In a motor's holding brake the armature has to move 0.25 mm along the axis, pressed by springs on a friction ring or pulled off it by a magnet; 4,000 are needed a year. Looking along the axis, the magnet's poles span 56 to 72 mm and 90 to 110 mm in diameter, with about 1.25 mWb crossing between them, and the friction ring on the other side spans 74 to 90 mm. Three fixed posts of 8 mm on a 100 mm circle at 30, 150 and 270° guide it and take its 6.3 N m; six springs push with 440 N in all on the same circle, every 60° from 0°. A 56 mm splined hub turns inside it, a 115 mm casing surrounds it, and two 1.5 mm leads pass at the top, 53 mm from the axis.

It closes the magnet's circuit, so it is mild steel S235. The outline is laser-cut, and both faces are ground flat, because a warped ring would use up part of a 0.25 mm gap.

At 112 mm outside it covers the outer pole and stays clear of the casing. The 58 mm bore passes the hub with 1 mm all round and still covers almost all of the inner pole. At 4.8 mm thick, the section at the inner pole's edge is 2π × 36 × 4.8 = 1,086 mm², so the flux makes about 1.15 T and the steel is not saturated.

The three holes are drilled and reamed to 8.1 mm. That slides freely on the posts, yet lets the ring turn by only about 0.1° before they take the torque: 6.3 / 0.05 = 126 N among them. A notch 7 mm wide reaches in to a radius of 47.5 mm for the leads and stops 2.5 mm outside the friction ring.

The part in CadQuery (millimetres):

```python
"""Armature."""

import math
import cadquery as cq

BRAKE_BORE = 58
BRAKE_CIRCLE = 100
SPACER_ANGLES = (30, 150, 270)
SPACER_D = 8
SPACER_PLAY = 0.1
LEAD_SLOT_W = 7
LEAD_NOTCH_AT = 51
PLATE_D = 112
ARMATURE_T = 4.8


def polar(r, degrees):
    return r * math.cos(math.radians(degrees)), r * math.sin(math.radians(degrees))


def on_circle(d, angles):
    return [polar(d / 2, a) for a in angles]


SPACER_PLACES = on_circle(BRAKE_CIRCLE, SPACER_ANGLES)

armature = (
    cq.Workplane("XY")
    .circle(PLATE_D / 2)
    .circle(BRAKE_BORE / 2)
    .pushPoints(SPACER_PLACES)
    .circle((SPACER_D + SPACER_PLAY) / 2)
    .extrude(ARMATURE_T)
    .pushPoints([(0, LEAD_NOTCH_AT + LEAD_SLOT_W / 2)])  # for the coil's leads
    .slot2D(2 * LEAD_SLOT_W, LEAD_SLOT_W, 90)
    .cutBlind(ARMATURE_T)
)

result = armature
```
